One piece at a quadcopter's tail shall carry four devices. Datum: on the lower deck, midway between two posts; y to the rear, z up.

- Posts: 5 mm across, at x = ±10, 35 mm high, with a roof plate screwed on top. No other fixing is available.
- Satellite module: 25 x 25 x 8 mm, facing the sky, centred at y = 33, top at or below z = 35. Its plug is underneath, 8 mm ahead of its centre.
- Video antenna: SMA bulkhead socket with a 1/4-36 thread and 8 mm hexagon, leaning back 13 degrees, seat at (0, 12, 33). The nut needs a 13 mm wide wrench space.
- Control antenna: a 3.2 mm rod, 54 mm long, lying crosswise at y = -6.5, z = 10.5, with a boss 4.6 mm thick and 11.4 mm long at its middle. Two cable ties hold it.
- Light board: 23 x 11 mm, stuck on underneath, at y = 39.5.

Above z = 17, propellers sweep beyond x = ±22. Flight pulls reach 80 m/s². 400 a year.

Pockets, a leaning seat and undercuts in one piece suit powder printing, which needs no supports and no mould at 400 a year. PA12 is light and springy.

Two sleeves slide over the posts. Each is slit, and its bore is printed at 4.7 mm for 5 mm at both ends and reamed to 4.9 mm, so it grips by hand pressure; between, it opens to 5.3 mm. Printing varies by about 0.2 mm, so a bore drawn at 4.9 mm might come out at 5.1 mm and sit loose. Drawn at 4.7 mm, the grips come out at 4.5 to 4.9 mm, always tighter than the post. But the tightest are 0.5 mm under it, and the upper grips can't spring that far, as their rear halves are part of the solid deck ahead of the tray. So a 4.9 mm reamer is run through each sleeve from below, and the slit lets the grips spring open over the 0.1 mm that is left. Each has a 0.3 mm chamfer at its lower edge to lead the post in. The roof can't be counted on to clamp the sleeves: at 35.04 mm they are drawn only 0.04 mm higher than the posts, and one that comes out short is merely kept from climbing.

Behind them a tray holds the module in a 25.4 mm pocket with 1.6 mm walls and an opening for its plug. The pocket doesn't keep it from lifting out, so it is stuck down with double-sided tape, no thicker than 0.1 mm to keep its top below z = 35. The light board sticks to its underside. The module pulls with only about 1 N, but far out, so two triangular cheeks brace the tray from the sleeves.

The antenna socket sits in an 18 mm boss. A hexagon pocket stops it turning, a 13 mm well above admits the wrench, and 2.5 mm of wall lies between.

The control antenna rests in two half-round saddles and is tied to a bar between them. The mount is 28.6 mm wide, well clear of the blades.

The model, in build123d:

```python
"""Tail mount."""

import math
from build123d import *

STANDOFF_L = 35
TAIL_POST = (10, 96)
NIP = 0.04  # as drawn, the sleeves stand this much above the posts, to meet the roof plate
SLEEVE_OD, MOUNT_WALL, MOUNT_H = 8.6, 1.6, 34.7
SLEEVE_ID, GRIP_ID, GRIP_L, SLEEVE_SLIT, WEB_Z = 5.3, 4.7, 5, 0.8, 17.5  # printed 0.2 wide, the grips are still tighter than the posts; they are then reamed to 4.9
GRIP_LEAD = 0.3
GPS_W, GPS_Y, GPS_BOARD_H, GPS_PATCH_H, GPS_PLAY = 25, 33, 4, 4, 0.2
SMA_Y, SMA_Z, SMA_WALL, ANTENNA_LEAN = 12, 33, 2.5, 13
SMA_BOSS_D, SMA_WELL_D, SMA_PLAY = 18, 13, 0.2  # the well takes an 8 mm socket wrench
SMA_D = 6.35
SMA_AF = 8
DIPOLE_D = 3.2
DIPOLE_Y = -6.5
DIPOLE_Z = 10.5
DIPOLE_BOSS_D = 4.6
DIPOLE_BOSS_L = 11.4
SADDLE_L = 6
BAR_T = 2.4
BAR_H = 3
GPS_Z = MOUNT_H - GPS_BOARD_H - GPS_PATCH_H
TRAY_Z = GPS_Z - MOUNT_WALL
UP = (Align.CENTER, Align.CENTER, Align.MIN)


def both_sides(*points):
    return [(side * x, y) for x, y in points for side in (-1, 1)]


def across_y(half):
    """The corners (x, y, radius) of a right half, followed by their mirror images."""
    return half + [(-x, y, r) for x, y, r in reversed(half) if x]


def outline(corners):
    """A face from corners (x, y, radius): straight sides joined by tangent arcs."""
    ends = []
    for before, (x, y, r), after in zip(corners[-1:] + corners, corners, corners[1:] + corners):
        at = Vector(x, y)
        a, b = (Vector(*before[:2]) - at).normalized(), (Vector(*after[:2]) - at).normalized()
        half = math.radians(a.get_angle(b)) / 2
        ends.append((at + a * (r / math.tan(half)), at + (a + b).normalized() * (r / math.sin(half) - r), at + b * (r / math.tan(half)), r))
    edges = []
    for (start, middle, end, r), following in zip(ends, ends[1:] + ends):
        if r:
            edges.append(Edge.make_three_point_arc(start, middle, end))
        edges.append(Edge.make_line(end, following[0]))
    face = Face(Wire(edges))
    return face if face.normal_at().Z > 0 else -face


SMA_SEAT = Location((0, SMA_Y, SMA_Z), (-ANTENNA_LEAN, 0, 0))

half, pocket = TAIL_POST[0] + SLEEVE_OD / 2, GPS_W + 2 * GPS_PLAY
tray_front, tray_end = GPS_Y - pocket / 2 - MOUNT_WALL, GPS_Y + pocket / 2 + MOUNT_WALL
sleeves = both_sides((TAIL_POST[0], 0))
with BuildPart() as mount:
    with BuildSketch():
        with Locations(sleeves):
            Circle(SLEEVE_OD / 2)
    extrude(amount=STANDOFF_L + NIP)
    with BuildSketch(Plane.XY.offset(TRAY_Z)):  # deck and tray
        add(outline(across_y([(half, 0, 0), (half, tray_end, 2)])))
    extrude(amount=MOUNT_H - TRAY_Z)
    with Locations((0, (SLEEVE_OD / 2 + tray_front) / 2, TRAY_Z)):  # behind the sleeves, the deck is hollow round the antenna's boss
        Box(2 * (half - MOUNT_WALL), tray_front - SLEEVE_OD / 2, MOUNT_H - TRAY_Z - SMA_WALL, align=UP, mode=Mode.SUBTRACT)
    for x in (-half, half - MOUNT_WALL):  # cheeks
        with BuildSketch(Plane.YZ.offset(x)):
            Polygon((0, 6), (4, 6), (GPS_Y, TRAY_Z), (0, TRAY_Z), align=None)
        extrude(amount=MOUNT_WALL)
    with Locations((0, 1.5, WEB_Z)):  # web between the sleeves
        Box(2 * TAIL_POST[0], MOUNT_WALL, TRAY_Z - WEB_Z, align=UP)
    with Locations((0, SMA_Y - 1, TRAY_Z)):
        Cylinder(SMA_BOSS_D / 2, MOUNT_H - TRAY_Z, align=UP)
    with Locations((0, GPS_Y, GPS_Z)):
        Box(pocket, pocket, MOUNT_H, align=UP, mode=Mode.SUBTRACT)
    with Locations((0, GPS_Y - 8, TRAY_Z)):  # way for the module's plug
        Box(9, 6, MOUNT_WALL, align=UP, mode=Mode.SUBTRACT)
    with Locations(SMA_SEAT):  # leaning seat of the SMA socket: a well for the wrench above, a pocket that keys its hexagon below
        Cylinder(SMA_WELL_D / 2, 5, align=UP, mode=Mode.SUBTRACT)
        Cylinder(SMA_D / 2 + 0.15, 12, mode=Mode.SUBTRACT)
    with BuildSketch(Plane(SMA_SEAT).offset(-SMA_WALL)):
        RegularPolygon((SMA_AF + SMA_PLAY) / 2, 6, major_radius=False)
    extrude(amount=-8, mode=Mode.SUBTRACT)
    for x in (-DIPOLE_BOSS_L / 2 - 0.3 - SADDLE_L, DIPOLE_BOSS_L / 2 + 0.3):  # the receiver antenna lies in two saddles
        with BuildSketch(Plane.YZ.offset(x)):
            with Locations((DIPOLE_Y, DIPOLE_Z)):
                Rectangle(-DIPOLE_Y - 1, DIPOLE_D + 2 * MOUNT_WALL, align=(Align.MIN, Align.CENTER))
                Circle(DIPOLE_D / 2, mode=Mode.SUBTRACT)
        extrude(amount=SADDLE_L)
    with Locations((0, DIPOLE_Y + DIPOLE_BOSS_D / 2 + BAR_T / 2, DIPOLE_Z)):  # and is tied to the bar between them
        Box(DIPOLE_BOSS_L + 2, BAR_T, BAR_H)
    with Locations(sleeves):  # each sleeve is slit, and grips its standoff at both ends
        Hole(GRIP_ID / 2)
        with Locations((0, 0, GRIP_L)):
            Cylinder(SLEEVE_ID / 2, STANDOFF_L - 2 * GRIP_L, align=UP, mode=Mode.SUBTRACT)
        with Locations((0, 0, 0), (0, 0, STANDOFF_L - GRIP_L)):  # a chamfer at each grip's lower edge leads the post in
            Cone(GRIP_ID / 2 + GRIP_LEAD, GRIP_ID / 2, GRIP_LEAD, align=UP, mode=Mode.SUBTRACT)
    with Locations(both_sides((TAIL_POST[0] - SLEEVE_OD / 2 + 1, -SLEEVE_SLIT / 2))):
        Box(SLEEVE_OD / 2, SLEEVE_SLIT, STANDOFF_L + NIP, align=UP, mode=Mode.SUBTRACT)

result = mount.part
```
